Between a mandolin's soundhole and its neck, the thin top needs a stiffener across its underside. The stiffener's centre line lies 124 mm ahead of the top's fold, and the soundhole's edge is 12 mm behind that line. At this station the inner wall of the bowl is 62.6 mm from the instrument's centre line on each side, and runs at 32 degrees to it, closing toward the neck.

A lining 3.5 mm thick follows the wall. It has a notch on each side, 4 mm deep from the top's underside and 9 mm long, to take the stiffener's ends. Allow 50 N downward at mid-length, from the end of the fingerboard and a leaning hand. Damp and dry seasons alternate, and the top must stay light enough to vibrate. Yearly quantity: 300.

Fifty newtons at mid-length calls for depth in the middle and very little at the ends. I use spruce with the grain along the brace, 4.5 mm wide and 15 mm deep. Bending at the middle is 25 N × 60 mm over 169 mm³, or 9 MPa.

The ends are 4 mm deep to fill the lining's notches. That depth continues for 7 mm, then a 28 mm scallop sweeps down to full depth. The highest stress lies early in the scallop, where the brace is about 4.6 mm deep: some 20 MPa, against roughly 65 MPa for spruce in a short test.

Both ends are mitred at 32 degrees to follow the wall and stop 0.5 mm short of it, so the brace can't push a seam open. It is 124 mm long on its centre line. The upper edge is straight, because the top is flat across.

The model, in CadQuery:

```python
"""Upper brace. y = 0 is its own centre line, 124 mm ahead of the top's fold, with +y toward the neck; z = 0 is the top's underside."""

from math import asin, cos, radians, sin, tan
import cadquery as cq

CANT, TOP_T = 7, 2.8  # the crease's angle and the top's thickness; it is flat across
BRACE_Y, BRACE_H = 124, 15  # place and height
BRACE_T, BRACE_END, BRACE_GAP, SCALLOP = 4.5, 4, 0.5, 28  # the ends stop short of the staves by the gap
TAIL, TAIL_FLAT, LAND = 110, 7, 4  # cant to tail, and the straights before and between the bends
BENDS = [(110, 14), (85, 68), (195, 24), (280, 19)]  # radius and angle, from tail to neck
WALL = 1.6
LINING_T = 3.5


def brace_end(y):
    """Half the brace's length, and its mitre."""
    out = -WALL - BRACE_GAP
    seat_y = y * cos(radians(CANT)) - TOP_T * sin(radians(CANT))  # along the bowl's axis
    px, py, heading = TAIL_FLAT, -TAIL - out, 0
    for radius, bend in BENDS:
        r = radius + out
        cx, cy = px - r * sin(heading), py + r * cos(heading)
        heading += radians(bend)
        px = cx + r * sin(heading) + LAND * cos(heading)
        py = cy - r * cos(heading) + LAND * sin(heading)
    # the upper brace meets the last bend, next to the neck
    angle = asin((seat_y - cy) / r)
    return cx + r * cos(angle), angle


def make_brace(y, height):
    half, angle = brace_end(y)
    skew = BRACE_T / 2 * tan(angle)
    plan = [
        (-half - skew, -BRACE_T / 2),
        (half + skew, -BRACE_T / 2),
        (half - skew, BRACE_T / 2),
        (-half + skew, BRACE_T / 2),
    ]
    mitred = cq.Workplane("XY").polyline(plan).close().extrude(-height)
    return (
        cq.Workplane("XZ")
        .lineTo(half + BRACE_T, 0)
        .lineTo(half + BRACE_T, -BRACE_END)
        .lineTo(half - 2 * LINING_T, -BRACE_END)
        .tangentArcPoint((half - 2 * LINING_T - SCALLOP, -height), relative=False)
        .lineTo(0, -height)
        .close()
        .extrude(BRACE_T / 2, both=True)
        .mirror("YZ", union=True)
        .intersect(mitred)
        .clean()
    )


result = make_brace(BRACE_Y, BRACE_H)
```
